We need a carrier for the drone's electronics, level under the wing. Measure from the front former's front face and the centre line.

Two 3 mm formers support it, at 0 to 3 mm and 147 to 150 mm. Each has a 14 mm wide, 3 mm high tab pointing up. On top go:
- a power board with M3 holes 40 mm across and 120 mm along, centred at 77 mm;
- a flight controller with M3 holes 30.5 mm square, centred at 174 mm;
- a receiver, 13 × 20 mm, centred at 215 mm;
- the battery socket, 21 mm wide, from −75 to −49 mm, with waists 19.4 mm wide for ties at −67 and −55 mm.

The boards must come out from above. The user pulls the battery's plug forward, with perhaps 50 N. The formers leave 130 mm of width. 3,000 a year.

Everything here sits on one level, so a laser-cut sheet of 3 mm plywood does it, with all holes cut in one setting.

The tray is 54 mm wide under the two boards, which leaves about 5 mm of wood outside the power board's holes. At both ends it narrows to 34 mm, enough for socket and receiver. Overall it is 305 mm long.

The formers' tabs fill two slots of 14.3 × 3.3 mm, so the plug's pull goes into the formers through wood and not through glue alone. Two pairs of slots beside the socket take cable ties that lie in its waists and stop it from sliding.

Eight 4.2 mm holes take blind nuts pressed in from below. Both boards can then be unscrewed from above, with nobody holding a nut. Four windows with rounded corners take out wood between the fixings.

CAD program (CadQuery, mm):

```python
"""Tray. x runs across from the centre line, y aft and z up from the underside; the front former's front face lies at y = 420."""

import cadquery as cq

PLY = 3
SLOT_PLAY = 0.3  # laser-cut tab in its slot
FORMER_YS = (420, 567, 871)
TAB_WIDTH = 14
TRAY_Y = (345, 650)
TRAY_HALF = 27
NUT_BARREL = {2: 3.2, 3: 4.2, 5: 6.4}  # holes for the blind nuts
TIE_SLOT = (2.4, 4.4)
XT90 = (21, 10.4)
XT90_WAIST = 0.8
SOCKET_TIES = (8, 20)
BOARD_HOLES = (40, 120)
BOARD_Y = 497
CONTROLLER_Y = 594
STACK = 30.5


def panel(width, ys, radius):
    """A plate of that width about the centre line, between those y limits, with rounded corners."""
    return (
        cq.Workplane("XY")
        .box(width, ys[1] - ys[0], PLY, centered=(True, True, False))
        .edges("|Z")
        .fillet(radius)
        .translate((0, sum(ys) / 2, 0))
    )


def hole_pattern(y, across, along):
    return [(a * across / 2, y + b * along / 2) for a in (1, -1) for b in (1, -1)]


BOARD_SCREWS, STACK_SCREWS = hole_pattern(BOARD_Y, *BOARD_HOLES), hole_pattern(CONTROLLER_Y, STACK, STACK)

tab_slots = [(0, y + PLY / 2) for y in FORMER_YS[:2]]
tie_x = XT90[0] / 2 - XT90_WAIST - 0.2 + TIE_SLOT[0] / 2
tie_slots = [(side * tie_x, TRAY_Y[0] + y) for y in SOCKET_TIES for side in (1, -1)]

part = panel(2 * TRAY_HALF, (FORMER_YS[0] - 25, TRAY_Y[1] - 28), 5).union(panel(XT90[0] + 13, TRAY_Y, 5))

for ys, half in (((376, 412), 9), ((444, 494), 20), ((501, 550), 20), ((585, 603), 19)):
    part = part.cut(panel(2 * half, ys, 6))

part = part.cut(
    cq.Workplane("XY").pushPoints(tab_slots).rect(TAB_WIDTH + SLOT_PLAY, PLY + SLOT_PLAY).extrude(PLY)
)
part = part.cut(cq.Workplane("XY").pushPoints(tie_slots).rect(*TIE_SLOT).extrude(PLY))
part = part.cut(
    cq.Workplane("XY").pushPoints(BOARD_SCREWS + STACK_SCREWS).circle(NUT_BARREL[3] / 2).extrude(PLY)
)

result = part
```
